Where a robot's wrist body meets its roll gearbox, a small carrier has to do two jobs: centre the body on the gearbox, and hold the bearing that locates a drive shaft.

Zero is the floor of a recess in the gearbox's output, 56 mm across and 3 deep, with four M3 threads on a 46 mm circle. The wrist body has a 56 mm bore that ends at 9.5; beyond it the room is 44 mm across. The bearing is 15 x 28 x 7 mm and lies from 20.5 to 27.5. Its shaft is 18 mm across behind the bearing. A bevel gear turns ahead of it: its hub, 22 mm across, begins at 28, and its toothed rim, 31 mm across, at about 32.

The bearing takes under 100 N, either way along the axis. Everything runs in gear oil. The carrier must not keep the wrist body off the gearbox's face. We make 800 robots a year.

One turned piece of 6061-T6 gives both fits from the same axis. Its disc is 55.96 mm across and 9 mm thick: 3 mm sit in the gearbox and 6 mm in the wrist body. That stops 0.5 mm short of the bore's end, so the body always closes on the gearbox's face and not on this piece.

A neck of 36 mm reaches forward to 29.5 mm, short of the bevel gear's toothed rim and 4 mm clear of the room all round. The gear's hub turns inside the neck's mouth, 3 mm clear of it. It is bored to 28.02 mm for the bearing and keeps 4 mm of wall. The bearing rests on the step down to a 24 mm bore, and a retaining ring in front holds it against thrust the other way. The 24 mm bore clears the shaft by 3 mm.

Four M3 screws hold the carrier by itself, so that shaft and bearing stay in place while the wrist body is still off. Their heads are sunk below the disc's front.

The model, in build123d:

```python
"""Spigot. It centres the wrist body on the roll gearbox (A4), and carries the drive shaft's locating bearing"""

import math
from typing import NamedTuple
from build123d import *

FOREARM_L = 620
LEAD_IN, PLAY, SLIP = 0.5, 0.04, 0.02  # chamfer of a seat; off a pilot; a hub's bore over its shaft, and a seat over its bearing
SEAL_LEAD = 20
PITCH = {3: 0.5, 4: 0.7, 5: 0.8, 6: 1, 8: 1.25, 10: 1.5, 12: 1.75, 16: 2}
CLEAR = {3: 3.4, 4: 4.5, 5: 5.5, 6: 6.6, 8: 9, 10: 11, 16: 17.5}
SINK = {3: 6.5, 4: 8, 5: 10, 6: 11, 8: 15, 10: 18}
POINT = 140
MOUTH = 4.5


class Reducer(NamedTuple):
    """A gear unit, from its output face back: proud, then the flange of its case, then its pilot."""
    across: float
    proud: float
    flange: float
    pilot: float
    back: float
    circle: float
    count: int
    screw: int
    neck: float
    output: float
    taps: tuple  # (radius, angles) of each ring of tapped holes in the output
    tap: int
    bore: float
    ratio: int


A4_GEAR = Reducer(122, 13, 12, 96, 26, 110, 12, 5, 100, 96, ((42, (69, 111, 249, 291)),), 6, 34, 80)
OUTPUT_SEAT = 3  # how deep the reducer's output takes this piece
NOSE_FACE = 348
HOUSING_L = 70
A4_X = NOSE_FACE + HOUSING_L + A4_GEAR.flange + A4_GEAR.proud - FOREARM_L  # the reducer's output face
A5_CROSS_X = -130
SPIGOT_D = 56
SPIGOT_L = 9
SPIGOT_CIRCLE = 46
BEARINGS = {"698": (8, 19, 6), "6001": (12, 28, 8), "6201": (12, 32, 10), "6802": (15, 24, 5), "6902": (15, 28, 7), "6804": (20, 32, 7), "6805": (25, 37, 7), "6806": (30, 42, 7), "6807": (35, 47, 7), "6808": (40, 52, 7)}
RINGS = {8: (7.4, 10), 15: (14, 18), 30: (28.8, 33.5), 19: (20, 16), 24: (25, 21), 28: (29.2, 24.5), 42: (43.2, 37.5), 47: (48.4, 42.5)}  # groove and free edge of the retaining ring on a shaft or in a bore
RING_GROOVE = 0.8
SHIM = 0.5
KEYS = {"Key": (3, 1.8, 1.3), "Small key": (2, 1.2, 1)}
MITRE_BACK = 22
SLEEVE_FROM = MITRE_BACK + SHIM
INNER_D = 8
WAYS = {"+X": (1, 0, 0), "-X": (-1, 0, 0), "+Y": (0, 1, 0), "-Y": (0, -1, 0), "+Z": (0, 0, 1), "-Z": (0, 0, -1)}


def polar(radius, angles, about=(0, 0)):
    return [(about[0] + radius * math.cos(math.radians(a)), about[1] + radius * math.sin(math.radians(a))) for a in angles]


def circle_of(count, across, about=(0, 0)):
    """Evenly spaced places that straddle the axes."""
    return polar(across / 2, [(k + 0.5) * 360 / count for k in range(count)], about)


def on(way, level, spots=((0, 0),)):
    """Planes that look along way at that level; a spot gives the two other coordinates in the order x, y, z."""
    k = "XYZ".index(way[1])
    return [Plane((*spot[:k], level, *spot[k:]), x_dir=(0, 1, 0) if k == 0 else (1, 0, 0), z_dir=WAYS[way]) for spot in spots]


def tan(degrees):
    return math.tan(math.radians(degrees))


class Cut(NamedTuple):
    """Round features of one size. Their planes look out of the metal; over is the metal above them that goes too, core the hole that is there already.
    kind: "face" or "pocket" (milled), "seat" (H7, with a lead-in), "sink" (flat-bottomed), "countersink" (90 degrees), "notch" (a countersink drawn along the plane's x, so far as depth),
    "drill", "ream" or "tap" (depth is the thread's)."""
    name: str
    kind: str
    at: list
    d: float
    depth: float = 0
    over: float = 0
    core: float = 0
    point: float = POINT
    lead: tuple = (LEAD_IN, LEAD_IN)

    @property
    def drilled(self):
        """Diameter and full depth of the drill."""
        if self.kind == "tap":
            return round(self.d - PITCH[self.d] + 0.01, 1), self.depth + 3 * PITCH[self.d]
        return (round(self.d - (0.2 if self.d < 13 else 0.5), 1), self.depth + (2 if self.point == POINT else 0.5)) if self.kind == "ream" else (self.d, self.depth)

    def shape(self):
        r, top = self.d / 2, self.over + 0.01
        if self.kind == "notch":
            vee = Face(Wire.make_polygon([(-self.depth / 2, y, z) for y, z in ((0, -r), (r + top, top), (-r - top, top))]))
            return Solid.extrude(vee, (self.depth, 0, 0)).fuse(*(Pos(s * self.depth / 2, 0, -r) * Solid.make_cone(0, r + top, r + top) for s in (-1, 1)))
        mouth = [(r + MOUTH, top), (r + MOUTH, 0)] if self.over else [(r + self.lead[0], top)]
        wall = [*mouth, (r + self.lead[0], 0), (r, -self.lead[1])] if self.kind == "seat" else [(r, top)]
        wall.append((r, -self.depth))
        if self.kind == "countersink":
            wall.append((0, -r))
        elif self.kind in ("drill", "tap", "ream"):
            d, deep = self.drilled
            wall += [(d / 2, -self.depth), (d / 2, -deep)] * (self.kind != "drill") + [(0, -deep - d / 2 / tan(self.point / 2))]
        else:
            wall.append((0, -self.depth))
        return Solid.revolve(Face(Wire.make_polygon([(x, 0, z) for x, z in [(0, top), *wall]])), 360, Axis.Z)


def machine(cuts):
    """Takes the features out of the part that is being built."""
    for cut in cuts:
        tool = cut.shape()
        add([plane * tool for plane in cut.at], mode=Mode.SUBTRACT)


def turned(profile, plane=Plane.XY, mode=Mode.ADD):
    """Revolves a closed profile of (radius, height) about the plane's z."""
    revolve(Face(Wire.make_polygon([plane.from_local_coords((r, 0, z)) for r, z in profile])), Axis(plane.origin, plane.z_dir), mode=mode)


def stepped(*steps):
    """The profile of a solid of (diameter, from, to) steps."""
    return [(0, steps[0][1]), *((d / 2, z) for d, a, b in steps for z in (a, b)), (0, steps[-1][2])]


def tube(outer, bore, low, high, edge=0.0):
    """The profile of a ring with chamfered outer edges."""
    r = outer / 2
    return [(bore / 2, low), *([(r - edge, low), (r, low + edge), (r, high - edge), (r - edge, high)] if edge else [(r, low), (r, high)]), (bore / 2, high)]


def bearing_seat(size, grip=0):
    """The bore for a ball bearing. Its outer ring slips in where it stands still under its load; where it turns it is tight, and the bearing has the clearance C4."""
    return BEARINGS[size][1] + (-grip or SLIP)


def ring_groove(d, face, way):
    """The groove of the ring that holds something at that face, and lies toward +1 or -1 of it."""
    return (RINGS[d][0], *sorted((face, face + way * RING_GROOVE)))


SPIGOT_SPOTS = circle_of(4, SPIGOT_CIRCLE)


def eased(steps, edge, leads, side):
    """(radius, z) along outer steps (side +1) or bores (-1), with both ends chamfered, and a cone on the corner at each (z, across) of the leads."""
    points = stepped(*steps)[1:-1]
    cones = {points[0][1]: (edge, edge), points[-1][1]: (edge, edge), **{z: (across, across / tan(SEAL_LEAD)) for z, across in leads}}
    for z, (across, run) in cones.items():
        k = max((k for k, (_, at) in enumerate(points) if at == z), key=lambda k: side * points[k][0])
        r, onward = points[k][0], k + 1 < len(points) and points[k + 1][1] > z
        points[k:k + 1] = [(r - side * across, z), (r, z + run)] if onward else [(r, z - run), (r - side * across, z)]
    return [p for p, before in zip(points, [None, *points]) if not before or math.dist(p, before) > 1e-6]


class Turned(NamedTuple):
    """A piece about z: (diameter, from, to) of each outer step and each bore, of the grooves outside and the recesses inside, and of the keyseats, which look along +x;
    (z, across) of the cones that lead a seal onto a step or into a bore; the holes that follow; the keyway's width and its reach toward +x; and its splines and flats."""
    outside: tuple
    bores: tuple = ()
    cuts: tuple = ()
    grooves: tuple = ()
    recesses: tuple = ()
    keyseats: tuple = ()
    keyway: tuple = ()
    edge: float = LEAD_IN
    leads: tuple = ()
    mouths: tuple = ()
    drives: tuple = ()

    def outer(self):
        return eased(self.outside, self.edge, self.leads, 1)

    def inner(self):
        return eased(self.bores, min(self.edge, 0.3), self.mouths, -1)


def cut_keyway(width, reach):
    Box(reach, width, FOREARM_L, align=(Align.MIN, Align.CENTER, Align.CENTER), mode=Mode.SUBTRACT)


def turn(piece):
    """Adds a turned piece, with its grooves, keyseats and holes, to the part that is being built."""
    outer = piece.outer()
    turned(outer + (piece.inner()[::-1] if piece.bores else [(0, outer[-1][1]), (0, outer[0][1])]))
    for d, low, high in piece.grooves:
        turned(tube(d + 6, d, low, high), mode=Mode.SUBTRACT)
    for recess in piece.recesses:
        turned(stepped(recess), mode=Mode.SUBTRACT)
    for d, low, high in piece.keyseats:
        width, deep, _ = KEYS[key_for(d)]
        with BuildSketch(on("+X", d / 2 - deep, [(0, (low + high) / 2)])[0]) as seat:
            SlotOverall(high - low, width, 90)
        extrude(seat.sketch, width, mode=Mode.SUBTRACT)
    if piece.keyway:
        cut_keyway(*piece.keyway)
    for drive in piece.drives:
        with BuildSketch(Plane.XY.offset(drive.low)) as form:
            if not drive.hub:
                Circle(max(d for d, _, _ in piece.outside) + 2)
            Polygon(*drive.outline(), align=None, mode=Mode.ADD if drive.hub else Mode.SUBTRACT)
        extrude(form.sketch, drive.high - drive.low, (0, 0, 1), mode=Mode.SUBTRACT)
    machine(piece.cuts)


def key_for(d):
    return "Key" if d > INNER_D else "Small key"


A5_APEX = FOREARM_L + A5_CROSS_X
SPIGOT_X, MIDDLE_BEARING_X = FOREARM_L + A4_X - OUTPUT_SEAT, A5_APEX - SLEEVE_FROM - BEARINGS["6902"][2]
SPIGOT_SEAT, SPIGOT_SCREW_Z = MIDDLE_BEARING_X - SPIGOT_X, 5.5
SPIGOT = Turned(((SPIGOT_D - PLAY, 0, SPIGOT_L), (36, SPIGOT_L, SPIGOT_SEAT + 9)), ((24, 0, SPIGOT_SEAT), (bearing_seat("6902"), SPIGOT_SEAT, SPIGOT_SEAT + 9)), (
    Cut("screw seats", "sink", on("+Z", SPIGOT_L, SPIGOT_SPOTS), SINK[3], SPIGOT_L - SPIGOT_SCREW_Z),
    Cut("screws", "drill", on("+Z", SPIGOT_SCREW_Z, SPIGOT_SPOTS), CLEAR[3], SPIGOT_SCREW_Z + 0.5)), recesses=(ring_groove(28, SPIGOT_SEAT + 7, 1),))
piece = SPIGOT

with BuildPart() as part:
    turn(piece)

result = part.part
```
